A mower deck of up to 114 kg hangs on four bell cranks that turn through 59 degrees. Each crank has to hold three bearing bosses, 22 mm in diameter and 39 mm long, parallel to each other. With the pivot boss as datum, the deck's boss lies 132 mm away at 6 degrees above level, and the push link's boss 84 mm away at 82 degrees. From the crank's mid-plane, the bosses' middles stand 7 mm outboard at the pivot, 15 mm outboard at the link and 15 mm inboard at the deck. The deck pulls down in a plane 38 mm inboard. If the deck rocks, one crank takes 560 N. The yearly need is 1,600, for use in wet grass.

Three points in one plane call for a flat triangle. I laser cut it from 6 mm S235, with 22.3 mm holes that locate the bosses for welding.

Bars 20 mm wide join the three eyes and the middle is left open, because in-plane loads run along the bars. 560 N at the deck's boss puts about 950 N into the upper bar, only 8 MPa.

The offset load matters more. 560 N × 38 mm is 21 N m of twist. Even if one bar had to take all of it in bending, that is 177 MPa in a 20 × 6 mm section, below S235's yield, and this sets the thickness.

Round each hole the plate widens to 34 mm, to leave a ring of metal beside the weld. The edges are tumbled and the welded crank is powder coated.

CAD program (CadQuery, mm):

```python
"""Crank."""

import math
import cadquery as cq


def polar(r, degrees):
    return r * math.cos(math.radians(degrees)), r * math.sin(math.radians(degrees))


LEVER = 84
LEVER_ANGLE = 82
ARM = 132
ARM_ANGLE = 6
CRANK_TOP, CRANK_END = polar(LEVER, LEVER_ANGLE), polar(ARM, ARM_ANGLE)
CRANK_T = 6
BOSS_D = 22

corners = [(0, 0), CRANK_END, CRANK_TOP]
back = cq.Workplane("XZ", origin=(0, CRANK_T / 2, 0))

band = back.polyline(corners).close().offset2D(10).extrude(CRANK_T)
bosses = back.pushPoints(corners).circle((BOSS_D + 12) / 2).extrude(CRANK_T)
window = (
    back.polyline(corners).close().offset2D(-10, "intersection").extrude(CRANK_T)
    .edges("|Y").fillet(5)
)
bores = back.pushPoints(corners).circle((BOSS_D + 0.3) / 2).extrude(CRANK_T)

result = band.union(bosses).cut(window).cut(bores)
```
